Between a small motor and the wiping disc of a cleaning robot, this part takes the worm's motion and passes it to the last gear. It turns on a fixed 4 mm pin between a case boss, height 0, and a lid at 15.3 mm. The worm has two right-hand starts, normal module 0.8 and a 7 mm pitch diameter; its axis crosses 21.6 mm from the pin at height 12.1 mm. The driven gear has 48 teeth of module 1, spans heights 0.3 to 7.8 mm, and its axis is 29.9 mm from the pin. The reduction here must be 22 from the worm and 4.36 to the gear. The last gear turns at up to 70 rpm and sees peaks of 2 N m, in grease; the case leaves a radius of 19.6 mm, and 120,000 are made yearly.

The ratios set 44 teeth toward the worm and 11 toward the gear. I make both in one piece, so no joint has to carry 2 / 4.36 = 0.46 N m. Acetal runs well on a steel pin and against a metal worm. The body and pinion are moulded; the wheel's teeth slant by 13.2 degrees and are hobbed from the bore, so they match the worm and run true.

The wheel is 5 mm wide. The pinion is 8 mm wide, and its teeth are shifted out by 0.4 mm, which thickens the roots of so small a gear and suits the 29.9 mm centres. At peak it carries 83 N: 83 x 1.8 x 6 / (7.5 x 1.8²) = 37 MPa at the root.

A dished web joins the two, passes over the gear and closes one end of the pinion's teeth. The bore has 0.2 mm of play and is 15 mm long, which limits tilt under the two offset tooth loads.

The part in build123d (millimetres):

```python
"""Worm wheel. Wheel and pinion in one; the wheel's teeth slant with the worm's lead. A dished web joins it to the pinion and shrouds the pinion's teeth.
The pin's axis is z; the top of the case boss, height 0 in the brief, is at z = 28.9 here."""

import math
from build123d import *

def sin(a):
    return math.sin(math.radians(a))


def cos(a):
    return math.cos(math.radians(a))


def tan(a):
    return math.tan(math.radians(a))


def polar(r, a):
    return r * cos(a), r * sin(a)


DRAFT = 1.0
WORM_MODULE, WORM_STARTS, WORM_PITCH_D, WHEEL_TEETH, WORM_BACKLASH = 0.8, 2, 7, 44, 0.2
MODULE = 1
PINION_TEETH = 11
PINION_SHIFT = 0.4
BACKLASH = 0.2
HELIX = math.degrees(math.asin(WORM_STARTS * WORM_MODULE / WORM_PITCH_D))
WORM_PITCH = math.pi * WORM_MODULE / cos(HELIX)
WHEEL_R = WHEEL_TEETH * WORM_PITCH / math.tau
WHEEL_BEARING = 28  # degrees, of the pin seen from the driven gear's axis; it turns a pinion tooth toward that gear
WORM_Z = 41
PINION_Z = (29, 37)
WHEEL_W = 5
WEB = 1.8
PIN_D = 4
PIN_PLAY = 0.2
CASE_TOP = 44.2
END_PLAY = 0.2


def prism(outline, z0, z1, taper=DRAFT):
    """An outline raised from z0 to z1, up or down; it narrows by the taper on its way."""
    way = Vector(0, 0, z1 - z0)
    solids = [Solid.extrude(Pos(0, 0, z0) * face, way) for face in outline.faces()]
    if taper:
        root = Plane((0, 0, z0), z_dir=way)
        solids = [s.draft([f for f in s.faces() if f.bounding_box().size.Z > 0.01], root, taper) for s in solids]
    return Part(solids)


def post(at, d, z0, z1, taper=DRAFT):
    """A round boss or core pin of diameter d at z0, narrowing toward z1."""
    high, root = abs(z1 - z0), Plane((*at, z0), z_dir=(0, 0, z1 - z0))
    return Solid.make_cone(d / 2, d / 2 - high * tan(taper), high, root) if taper else Solid.make_cylinder(d / 2, high, root)


def mouth(at, d, z, way):
    """The lead-in of a bore that runs up (1) or down (-1) from z."""
    return post(at, d + 0.8, z, z + way * 0.7, 35)


def rounded(profile):
    """A closed outline through these corners; a third figure is a corner's radius."""
    with BuildSketch() as outline:
        Polygon(*[corner[:2] for corner in profile], align=None)
        for x, y, r in (corner for corner in profile if len(corner) == 3):
            fillet(outline.vertices().sort_by_distance((x, y))[0], r)
    return outline.sketch


def turned(profile, arc=360):
    """A closed (radius, height) profile revolved about z."""
    with BuildPart() as part:
        with BuildSketch(Plane.XZ):
            add(rounded(profile))
        revolve(axis=Axis.Z, revolution_arc=arc)
    return part.part


def teeth_outline(module, teeth, thinned, shift=0, helix=0):
    """Involute teeth of 20 degrees, with a tooth on +x."""
    pitch, pressure = module * teeth / 2 / cos(helix), math.degrees(math.atan(tan(20) / cos(helix)))
    base, root, tip = pitch * cos(pressure), pitch + (shift - 1.25) * module, pitch + (shift + 1) * module
    thick = (module * (math.pi / 2 + 2 * shift * tan(20)) - thinned) / cos(helix)
    involute = lambda r: math.degrees(math.sqrt((r / base) ** 2 - 1) - math.acos(base / r)) if r > base else 0
    half = lambda r: math.degrees(thick / 2 / pitch) + involute(pitch) - involute(r)
    step, start = 360 / teeth, max(base, root + 0.3 * module)
    up, down = ([polar(r, side * half(r)) for r in (start, (start + tip) / 2, tip)] for side in (-1, 1))
    across = polar(start, step - half(start))
    tooth = [Edge.make_three_point_arc(*up), Edge.make_line(up[2], down[2]), Edge.make_three_point_arc(*down), Edge.make_three_point_arc(down[0], polar(root, step / 2), across)]  # round roots
    return Face(Wire([edge.rotate(Axis.Z, k * step) for k in range(teeth) for edge in tooth]))


hobbed = True

low, high, neck, rim = WORM_Z - WHEEL_W / 2, WORM_Z + WHEEL_W / 2, PINION_Z[1], WHEEL_R - 3
shroud, bore, hub = MODULE * (PINION_TEETH / 2 + 1 + PINION_SHIFT) + 0.1, (PIN_D + PIN_PLAY) / 2, PIN_D / 2 + WEB
twist = math.degrees(WHEEL_W * tan(HELIX) / WHEEL_R)
with BuildPart() as wheel:
    if hobbed:
        section = Pos(0, 0, low) * Rot(0, 0, 180 / WHEEL_TEETH - twist / 2) * teeth_outline(WORM_MODULE, WHEEL_TEETH, WORM_BACKLASH, helix=HELIX)
        add(Solid.extrude_linear_with_rotation(section, (0, 0, low), (0, 0, WHEEL_W), twist))
    else:
        add(post((0, 0), 2 * (WHEEL_R + WORM_MODULE), low, high, 0))
    add(post((0, 0), 2 * rim, low, high, 0), mode=Mode.SUBTRACT)
    add(turned([(0, neck), (shroud, neck), (rim + 0.1, WORM_Z - 1), (rim + 0.1, WORM_Z + 1), (shroud - 0.4, neck + WEB + 0.1), (hub + 0.1, neck + WEB + 0.1), (hub, CASE_TOP - END_PLAY), (0, CASE_TOP - END_PLAY)]))
    add(prism(Rot(0, 0, WHEEL_BEARING + 180) * teeth_outline(MODULE, PINION_TEETH, BACKLASH / 2, PINION_SHIFT), *PINION_Z, 0))
    add([post((0, 0), 2 * bore, PINION_Z[0], CASE_TOP, 0), mouth((0, 0), 2 * bore, PINION_Z[0], 1)], mode=Mode.SUBTRACT)

result = wheel.part
```
